One skin closes the top half of a drone's left aileron and, turned over, the bottom half of the right one, so 14 are made a year. Measured from the hinge line at the inner end, the aileron is 3,150 mm long; its outside has a round nose about the hinge, 45 mm in radius tapering to 24.6 mm, and runs straight to a trailing edge 423 mm back, tapering to 220 mm. An 8 mm rib closes the inner end, and the other ribs, two nose strips and a trailing wedge lie against the inside. Hinge brackets 12 mm thick enter from the front at 110, 1,575 and 3,070 mm, the last with a damper 22 mm long on its outer side; full travel of ±20° at 2.2 kPa twists the aileron with about 123 N m.

Joined to its lower partner, the skin forms a closed tube between the hinge notches, and that makes it stiff in twist. At the inner end the tube encloses about 22,000 mm², so 123 N m gives 123,000 / (2 × 22,000) = 2.8 N/mm, or 2.8 MPa in 1 mm of sheet. More thickness would add weight behind the hinge, which is bad for flutter.

The material is 5052-H32, pressed. All its lines run straight from end to end, so the tool is a plain tapered form and the sheet is bent but not stretched.

The skin starts at the middle of the nose, where it meets the other half, and ends at the trailing edge, whose corners are broken by 0.3 mm before painting. It begins just outboard of the 8 mm end rib. At each hinge a notch 22 mm wide leaves 5 mm on both sides of the bracket and opens the nose to 2 mm behind the hinge line. The outermost notch is 48 mm wide, to pass the damper.

The model, in build123d:

```python
"""Aileron upper skin."""

import math
from bisect import bisect
from functools import cache
from itertools import pairwise
from build123d import *

SIDE_LEAN = 13  # the flat sides of body and nacelle
DECK = 620
BOND = 0.15  # adhesive between a skin and what it lies on
CHINE_DRAFT = 0.07
BODY_ROWS = [  # station, half width, belly, chine, top, depth of the shoulder, half flat of the deck, half flat of the belly
    (0, 5, 90, 95, 100, 3, 1, 1),
    (350, 140, 32, 122, 262, 88, 10, 40),
    (740, 254, 8, 135, 374, 135, 18, 110),
    (1200, 338, 0, 135, 470, 160, 25, 180),
    (1800, 408, 0, 135, 556, 178, 32, 245),
    (2570, 470, 0, 135, 612, 190, 45, 305),
    (3130, 498, 0, 135, DECK, 180, 120, 335),
    (3750, 520, 0, 135, DECK, 110, 345, 360),
    (4400, 542, 0, 135, DECK, 55, 400, 382),
    (5500, 562, 0, 135, DECK, 30, 436, 400),
    (6800, 542, 0, 146, DECK, 30, 418, 385),
    (7950, 450, 0, 165, DECK, 55, 322, 318),
    (8620, 366, 36, 165, DECK, 115, 170, 225),
    (9280, 252, 112, 174, 602, 250, 25, 130),
    (9780, 132, 232, 272, 506, 160, 10, 55),
    (10270, 5, 373, 378, 383, 3, 1, 1),
]
EDGE_BREAK, SURFACE_EDGE_BREAK = 0.4, 0.3  # the free edges of the fixed skins and of the control surfaces' thinner ones are broken by hand, before painting
SPAN, WING_HEIGHT, ANHEDRAL = 14500, 141, 0.75
TAIL_HEIGHT, TAIL_HALF, FIN_LENGTH, FIN_LEAN = 165, 1865, 1300, 12
THICKEST, STRAIGHT_FROM = 0.4, 0.6  # places on the chord of the symmetric aerofoil
FRONT_SPAR, HINGE_LINE, HINGE_REACH = 0.2, 0.72, 70  # places on the chord; from the hinge to the rear spar
SURFACE_SKIN = 1
STRINGER = (25, 25, 1.5)
STRINGER_NOTCH = (-20, 24)
STRINGER_TAB = (-8, 16)
TAB_LENGTHS = (20, 120)
TAB_SAG = 0.1
SHEAR_TIE = (28, 90)  # a rib that carries air load only has short tabs: length, pitch
HORN_RIB = 8
NOTCH = 11
HINGE_INSET = 80
DAMPER = (30, 22, 14)
LEAN = math.radians(SIDE_LEAN)
X, Y, Z = Vector(1, 0, 0), Vector(0, 1, 0), Vector(0, 0, 1)


def steps(first, last, count):
    return [first + (last - first) * k / count for k in range(count + 1)]


def solve(miss, low, high):
    """Where miss changes its sign between low and high."""
    rising = miss(high) > miss(low)
    for _ in range(40):
        middle = (low + high) / 2
        low, high = (low, middle) if (miss(middle) > 0) == rising else (middle, high)
    return middle


def faired(rows, station):
    """The sizes at a station, on fair curves that pass through the rows and never overshoot them."""
    rates = [[(v - u) / (b[0] - a[0]) for u, v in zip(a[1:], b[1:])] for a, b in pairwise(rows)]
    slopes = [rates[0], *([2 * p * q / (p + q) if p * q > 0 else 0 for p, q in zip(a, b)] for a, b in pairwise(rates)), rates[-1]]
    k = min(max(bisect([row[0] for row in rows], station) - 1, 0), len(rows) - 2)
    run = rows[k + 1][0] - rows[k][0]
    t = (station - rows[k][0]) / run
    return [(1 + 2 * t) * (1 - t) ** 2 * a + t * (1 - t) ** 2 * run * p + t * t * (3 - 2 * t) * b + t * t * (t - 1) * run * q
            for a, b, p, q in zip(rows[k][1:], rows[k + 1][1:], slopes[k], slopes[k + 1])]


def parabola(a, b, c, t):
    return a * (1 - t) ** 2 + b * (2 * t * (1 - t)) + c * t * t


def closed(*chains):
    """One wire of the chains of edges, each joined to the next by a straight line."""
    edges = []
    for chain, following in zip(chains, chains[1:] + chains[:1]):
        edges += [*chain, Edge.make_line(chain[-1] @ 1, following[0] @ 0)]
    return Wire(edges)


def back(chain):
    return [edge.reversed() for edge in reversed(chain)]


def side_point(station, z, inset=0):
    """On the flat left side of the body."""
    half, _, chine, *_ = faired(BODY_ROWS, station)
    return Vector(-station, half - (z - chine) * math.tan(LEAN) - inset / math.cos(LEAN), z)


def bilge(station, inset=0):
    """Start, corner and end of the parabola from the left chine to the belly."""
    half, belly, chine, *_, flat = faired(BODY_ROWS, station)
    return Vector(-station, half - inset, chine), Vector(-station, half - inset - (chine - belly - inset) * CHINE_DRAFT, belly + inset), Vector(-station, flat, belly + inset)


def half_width(station, z):
    """Of the body, below its shoulder."""
    curve = bilge(station)
    return side_point(station, z).Y if z >= curve[0].Z else parabola(*curve, solve(lambda t: parabola(*curve, t).Z - z, 0, 1)).Y


def prism(face, way, reach=3000):
    """A flat outline carried both ways through the work."""
    return Solid.extrude(face.translate(way * -reach), way * (2 * reach))


def outline(*points):
    return Face(Wire.make_polygon(points))


def bore(at, way, diameter, depth):
    return Solid.make_cylinder(diameter / 2, depth, Plane(at, z_dir=way))


def skin_section(outer, inner, size=EDGE_BREAK):
    """Between the outer and the inner line, with both corners of the trailing edge broken."""
    def broken(line, other):
        start, end = line[-1] @ 0, line[-1] @ 1
        corner = end - (line[-1] % 1) * size
        return [*line[:-1], Edge.make_line(start, corner), Edge.make_line(corner, end + (other[-1] @ 1 - end).normalized() * size)]
    return closed(broken(outer, inner), back(broken(inner, outer)))


class Panel:
    """A straight-tapered flying surface in its own frame: x forward, y along the span, z through its thickness."""

    def __init__(self, place, root, tip, thickness, skin, spar, spar_flange, rib, rib_flange):
        self.place, self.root, self.tip, self.thickness = place, root, tip, thickness
        self.skin, self.spar, self.spar_flange, self.rib, self.rib_flange = skin, spar, spar_flange, rib, rib_flange

    def point(self, y, u):
        """On the chord plane, at the share u of the chord."""
        (y0, nose0, tail0), (y1, nose1, tail1) = self.root, self.tip
        inner, outer = nose0 + (tail0 - nose0) * u, nose1 + (tail1 - nose1) * u
        return Vector(-inner - (outer - inner) * (y - y0) / (y1 - y0), y, 0)

    def chord(self, y):
        return self.point(y, 0).X - self.point(y, 1).X

    def half(self, y, u):
        """Half the thickness: an elliptic nose, a parabola, and a straight run to the trailing edge."""
        rise, edge = self.thickness / 2 * self.chord(y), self.skin + BOND / 2
        if u < THICKEST:
            return (rise + edge) * math.sqrt(max(1 - (1 - u / THICKEST) ** 2, 0))
        bend = STRAIGHT_FROM - THICKEST
        fall = rise / (bend * (2 - THICKEST - STRAIGHT_FROM))
        return edge + (rise - fall * (u - THICKEST) ** 2 if u < STRAIGHT_FROM else 2 * fall * bend * (1 - u))

    def height(self, x, y):
        return self.half(y, (self.point(y, 0).X - x) / self.chord(y))

    def under(self, point, depth, side=1):
        """Over (side 1) or under (side -1) a point of the chord plane, depth inside the outer face."""
        x, y = point.X, point.Y
        slope = math.hypot(self.height(x + 0.5, y) - self.height(x - 0.5, y), self.height(x, y + 0.5) - self.height(x, y - 0.5))
        return Vector(x, y, side * (self.height(x, y) - depth * math.hypot(1, slope)))

    def bonded(self, point, side=1):
        return self.under(point, self.skin + BOND, side)

    def line(self, y, inset=0, side=1, seam=0):
        """Half the aerofoil, from the nose, or so far short of it, to the trailing edge."""
        shares = [THICKEST * (1 - math.cos(a)) for a in steps(0, math.pi / 2, 12)] + steps(THICKEST, STRAIGHT_FROM, 4)[1:] + [1]
        points, ways = [], []
        for u in shares:
            way = Vector(-1e-5 * self.chord(y), 0, self.half(y, u + 1e-5) - self.half(y, u)).normalized() if u else Z
            sweep = (self.point(y + 1, u) - self.point(y, u)).X
            inward = Vector(-way.Z, 0, way.X) * (inset * math.hypot(1, way.Z * sweep)) if u < 1 else Z * (-inset / abs(way.X))
            p = self.point(y, u) + Z * self.half(y, u) + inward
            points.append(Vector(p.X, y, side * p.Z))
            ways.append(Vector(way.X, 0, side * way.Z))
        knots = steps(0, math.pi / 2, 12) + [math.pi / 2 + (u - THICKEST) / THICKEST for u in shares[13:-1]]
        speeds = [ways[0] * (points[1] - points[0]).dot(ways[0]) / math.sin(knots[1]), ways[-1] * THICKEST * self.chord(y)]
        return [Edge.make_spline([points[0] + ways[0] * seam, *points[1:-1]], speeds, parameters=knots, scale=False), Edge.make_line(*points[-2:])]

    def cover(self, first, last, side):
        """The upper or lower skin between two places on the span."""
        return Solid.make_loft([skin_section(self.line(y, 0, side, BOND), self.line(y, self.skin, side, BOND)) for y in (first, last)], ruled=True)

    def hinge(self, y):
        """A frame on the hinge line: x forward and square to it, y along it."""
        way = (self.point(1, HINGE_LINE) - self.point(0, HINGE_LINE)).normalized()
        return Plane(self.point(y, HINGE_LINE), x_dir=way.cross(Z), z_dir=Z)

    def root_edge(self, side):
        """Where the upper or lower face runs into the body, as points in the panel's frame."""
        def on_face(y, u):
            return self.point(y, u) + Z * side * self.half(y, u)

        def miss(y, u):
            p = self.place.from_local_coords(on_face(y, u))
            return p.Y - half_width(-p.X, p.Z)
        return [on_face(solve(lambda y: miss(y, u), 100, 700), u) for u in (1 - math.cos(a) for a in steps(0, math.pi / 2, 14))]


def rolled(y, z, angle):
    """A frame turned about the fore-and-aft axis."""
    return Plane((0, y, z), x_dir=X, z_dir=Z.rotate(Axis.X, angle))


WING = Panel(rolled(0, WING_HEIGHT, -ANHEDRAL), (500, 2700, 5205), (SPAN / 2, 7170, 7835), 0.095, skin=2.5, spar=4, spar_flange=(76, 22), rib=2.5, rib_flange=24)
TAILPLANE = Panel(rolled(0, TAIL_HEIGHT, 0), (300, 8075, 9230), (TAIL_HALF, 9125, 10040), 0.12, skin=1.5, spar=2, spar_flange=(24, 18), rib=1.5, rib_flange=18)
FIN = Panel(rolled(TAIL_HALF, TAIL_HEIGHT, 90 + FIN_LEAN), (0, *TAILPLANE.tip[1:]), (FIN_LENGTH, 9905, 10400), 0.12, skin=1.5, spar=2, spar_flange=(24, 18), rib=1.5, rib_flange=18)
SURFACES = {WING: (3750, 3150), TAILPLANE: (480, 1440), FIN: (320, 960)}  # aileron, elevator, rudder: start on the span, length along the hinge


def bend_radius(thickness):
    return math.ceil((1.25 if thickness < 6 else 2) * thickness)


def flange(web, thickness, a, b, c, width, inside, neck=16, taper=0):
    """A flange bent up from a web. Its outer face holds a and b, which lie in the web's plane, and c; inside is a point on the web. It is taper narrower at b."""
    normal, along = web.z_dir, (b - a).normalized()
    way = ((c - a) - along * (c - a).dot(along)).normalized()
    if way.dot(normal) < 0:
        a, b, normal = a + way * (thickness / way.dot(normal)), b + way * (thickness / way.dot(normal)), -normal
    out = along.cross(normal) * (-1 if along.cross(normal).dot(inside - a) > 0 else 1)
    angle, outer = math.atan2(way.dot(normal), way.dot(out)), bend_radius(thickness) + thickness
    setback = outer * math.tan(angle / 2)
    centre = a - out * setback + normal * outer

    def face(radius):
        arc = Edge.make_circle(radius, Plane(centre, x_dir=-normal, z_dir=along * math.copysign(1, along.dot(out.cross(normal)))), 0, math.degrees(angle))
        return [Edge.make_line(arc @ 0 - out * (neck - setback), arc @ 0), arc, Edge.make_line(arc @ 1, arc @ 1 + way * (width - setback))]
    strip = Solid.extrude(Face(closed(face(outer), back(face(outer - thickness)))), b - a)
    if taper:
        slant, edge = (b - a - way * taper) * 0.01, [a + way * width, b + way * (width - taper)]
        strip = strip.cut(prism(outline(edge[0] - slant, edge[1] + slant, edge[1] + slant + way * 2 * width, edge[0] - slant + way * width), along.cross(way), 2 * thickness))
    return strip


def bonded_tab(web, thickness, surface, first, last, width, inside, way=1, neck=16, taper=0):
    """A flange that lies under a skin; surface(place, offset) is a point on the bond line, so far out of the web's plane."""
    a, b = surface(first, 0), surface(last, 0)
    along = (b - a).normalized()
    out = along.cross(web.z_dir) * (-1 if along.cross(web.z_dir).dot(inside - a) > 0 else 1)
    c = min(surface(first, way * width), surface(last, way * (width - taper)), key=lambda p: (p - a).dot(out) / abs((p - a).dot(web.z_dir)))
    return flange(web, thickness, a, b, c, width, inside, neck, taper)


@cache
def spar_plane(panel, spar):
    """The outer face of a spar's web: x runs outward along it, z points the way of its flanges."""
    if spar == "front":
        start = panel.point(0, FRONT_SPAR)
        way = (panel.point(1, FRONT_SPAR) - start).normalized()
        return Plane(start, x_dir=way, z_dir=way.cross(Z))
    hinge = panel.hinge(0)
    start = hinge.origin + hinge.x_dir * (HINGE_REACH + panel.spar)
    return Plane(start - hinge.y_dir * (start.Y / hinge.y_dir.Y), x_dir=hinge.y_dir, z_dir=-hinge.x_dir)


def surface_frame(panel):
    return panel.hinge(SURFACES[panel][0])


def hinge_places(panel):
    """Along the hinge, from the control surface's inner end."""
    length = SURFACES[panel][1]
    return {WING: (110, length / 2, length - HINGE_INSET), TAILPLANE: (-380, -16, length + 16), FIN: (60, length - HINGE_INSET)}[panel]


def rib_margin(panel):
    return panel.skin + bend_radius(panel.rib) + panel.rib + (4 if panel is WING else 3)


def rib(panel, front, rear, spars, holes=(), notches=(), bare=(0, 0), way=1, ties=False):
    """A web between two points of the chord plane, with tabs under the skins and the stringers, and on the spars.

    holes: along it, up, across; notches: along it; bare: lengths at its ends that have no tabs; ties: short tabs, not a close row."""
    length, ahead = (rear - front).length, (rear - front).normalized()
    web = Plane(front, x_dir=ahead, z_dir=ahead.cross(Z))
    first, last = (8 if spars[0] else 0), length - (9 if spars[1] else 0)
    middle, margin = front + ahead * (length / 2), rib_margin(panel)

    def half(x):
        p = web.from_local_coords((x, 0, panel.rib))
        return panel.under(p, margin).Z
    with BuildPart() as part:
        with BuildSketch(web):
            with BuildLine():
                for side in (1, -1):
                    Spline([(x, side * half(x)) for x in steps(first, last, 10)])
                for x in (first, last):
                    Line((x, half(x)), (x, -half(x)))
            make_face()
            for x in notches:
                with Locations(*((x + sum(STRINGER_NOTCH) / 2, side * half(x)) for side in (1, -1))):
                    RectangleRounded(STRINGER_NOTCH[1] - STRINGER_NOTCH[0], 2 * STRINGER[1], 3, mode=Mode.SUBTRACT)
        extrude(amount=panel.rib)
        tabs, stops = [], [first + 10 + bare[0], *(x + shift for x in notches for shift in (-STRINGER[0], STRINGER[0] + 10)), last - 6 - bare[1]]
        for x in notches:
            tabs += [bonded_tab(web, panel.rib, lambda x, off: panel.under(web.from_local_coords((x, 0, off)), panel.skin + STRINGER[1] + 1.5 * BOND, side), x + STRINGER_TAB[0], x + STRINGER_TAB[1],
                                panel.rib_flange, middle, way, margin + 4) for side in (1, -1)]
        for start, end in zip(stops[::2], stops[1::2]):
            bow = abs(half(start) + half(end) - 2 * half((start + end) / 2)) / 2
            count = min(max(math.ceil(math.sqrt(bow / TAB_SAG)), math.ceil((end - start) / TAB_LENGTHS[1])), max(int((end - start + 8) / (TAB_LENGTHS[0] + 8)), 1))
            for a, b in pairwise(steps(start - 4, end + 4, max(round((end - start) / SHEAR_TIE[1]), 1) if ties else count)):
                gap = max((b - a - SHEAR_TIE[0]) / 2 * ties, 4)
                tabs += [bonded_tab(web, panel.rib, lambda x, off: panel.under(web.from_local_coords((x, 0, off)), panel.skin + BOND / 3, side), a + gap, b - gap, panel.rib_flange, middle, way, margin + 4) for side in (1, -1)]
        for spar, end, x, turn in zip(spars, (front, rear), (first, last), (-1, 1)):
            if spar:
                rise = Z * min(half(x) - 7, 60)
                tabs.append(flange(web, panel.rib, end - rise, end + rise, end + spar_plane(panel, spar).x_dir * turn, panel.rib_flange, middle))
        add(tabs)
        for x, z, diameter in holes:
            add(bore(front + ahead * x + Z * z - web.z_dir, web.z_dir, diameter, panel.rib + 2), mode=Mode.SUBTRACT)
    return part.part


def surface_size(panel, y):
    """The nose radius and the distance from the hinge to the trailing edge."""
    frame = surface_frame(panel)
    hinge = frame.from_local_coords((0, y, 0))
    trailing = (panel.point(1, 1) - panel.point(0, 1)).cross(Z)
    return panel.half(hinge.Y, HINGE_LINE) * 0.985, (hinge - panel.point(0, 1)).dot(trailing) / frame.x_dir.dot(trailing)


def surface_line(panel, y, inset=0, face=1, least=0, seam=0):
    """Half a section: the round nose and the straight run to the trailing edge, or to where it is least thick."""
    radius, chord = surface_size(panel, y)
    edge = SURFACE_SKIN + BOND / 2
    turn = math.pi - math.atan2(edge, chord) - math.acos(radius / math.hypot(chord, edge))
    arc = [Vector(math.cos(a), 0, face * math.sin(a)) * (radius - inset) + Y * y for a in (seam / (radius - inset), turn / 2, turn)]
    end = Vector(-chord, y, face * (edge - inset / math.sin(turn)))
    if least:
        end += (arc[2] - end) * ((least / 2 - abs(end.Z)) / abs(arc[2].Z - end.Z))
    return [Edge.make_three_point_arc(*arc), Edge.make_line(arc[2], end)]


def root_rib_thickness(panel):
    return 12 if panel is TAILPLANE else HORN_RIB


@cache
def make_surface_skin(panel, face):
    first, last = root_rib_thickness(panel) + BOND, SURFACES[panel][1]
    with BuildPart() as part:
        add(Solid.make_loft([skin_section(surface_line(panel, y, 0, face, seam=BOND), surface_line(panel, y, SURFACE_SKIN, face, seam=BOND), SURFACE_EDGE_BREAK) for y in (first, last)], ruled=True))
        for y in hinge_places(panel):
            if first < y < last:
                with Locations((-2, y - NOTCH, 0)):
                    Box(100, 2 * NOTCH + (DAMPER[1] + 4) * (y == hinge_places(panel)[-1]), 200, align=(Align.MIN, Align.MIN, Align.CENTER), mode=Mode.SUBTRACT)
    return part.part


result = make_surface_skin(WING, 1)
```
